- Role: the top member of a manipulator's outer frame. It links the vertical elbow pin to an upright post.
- Datum: elbow axis and the part's own horizontal centre line.
- Elbow pin: 30 mm in diameter, coming up from below and ending 19 mm above the centre line. It must be held rigidly.
- Post: 40 mm square, with its near face 277 mm from the elbow axis.
- A diagonal tie, 40 mm square, comes down from the post at 30.5 degrees. It stands on top of this part, from 18 mm behind the elbow axis to 60 mm in front of it.
- Load: a pull of 5.0 kN between pin and post. The pin also bends.
- The elbow housing ends 50 mm below the centre line.
- 200 a year, painted with the frame.

A 40 mm square tube matches the post and the tie, so all three meet on flat faces of equal width. I take S235 with a 3 mm wall, sawn square to 301 mm.

Of that length, 24 mm lie behind the elbow axis. The tie's foot needs 18 mm there, and the rest leaves room for its weld.

The pin's hole is 30.2 mm and goes through both walls. The pin is then held at two levels, 37 mm apart between the walls' middles, and can't rock as it would in one wall. The hole leaves it 0.2 mm of play, so it is welded to both walls. Its end stays 1 mm below the top face, so the tie stands flat over it once the upper weld is dressed flush.

The hole takes much of the upper and lower walls. About 250 mm² remain, and 5.0 kN gives 20 MPa there. The pin's bending adds far more. The elbow's upper bearing loads the pin about 62 mm below the centre line, so up to 5.0 kN x 62 mm = 310 N m comes into the tube. The section modulus left at the hole is about 1750 mm³, which gives 177 MPa, or 197 MPa in all. S235 yields at 235 MPa, and the tie's foot, welded on over the hole, takes a share that I haven't counted. The hole is milled after sawing, in one set-up, so that both walls line up.

The part in OpenSCAD (millimetres):

```openscad
// Upper beam.

$fn = 96;

BEAM = 40;
WALL = 3;
TUBE_R = 4;
WELD_GAP = 0.2;  // play of a part in a welded seat
ELBOW_NECK = 30;
POST_X = 297;
TAIL = 24;
POST_BACK = POST_X - BEAM / 2;
eps = 0.1;

function tube_corner(wall) = max(TUBE_R, wall + 1);

module rounded_rectangle(w, h, r) {
    offset(r = r)
        square([w - 2 * r, h - 2 * r], center = true);
}

// Hollow section along x, w across and h high.
module box_tube(length, w, h, start = 0, wall = WALL) {
    translate([start, 0, 0])
        rotate([90, 0, 90])
            linear_extrude(height = length)
                difference() {
                    rounded_rectangle(w, h, tube_corner(wall));
                    rounded_rectangle(w - 2 * wall, h - 2 * wall, tube_corner(wall) - wall);
                }
}

difference() {
    box_tube(TAIL + POST_BACK, BEAM, BEAM, -TAIL);
    cylinder(h = BEAM + 2 * eps, r = (ELBOW_NECK + WELD_GAP) / 2, center = true);
}
```
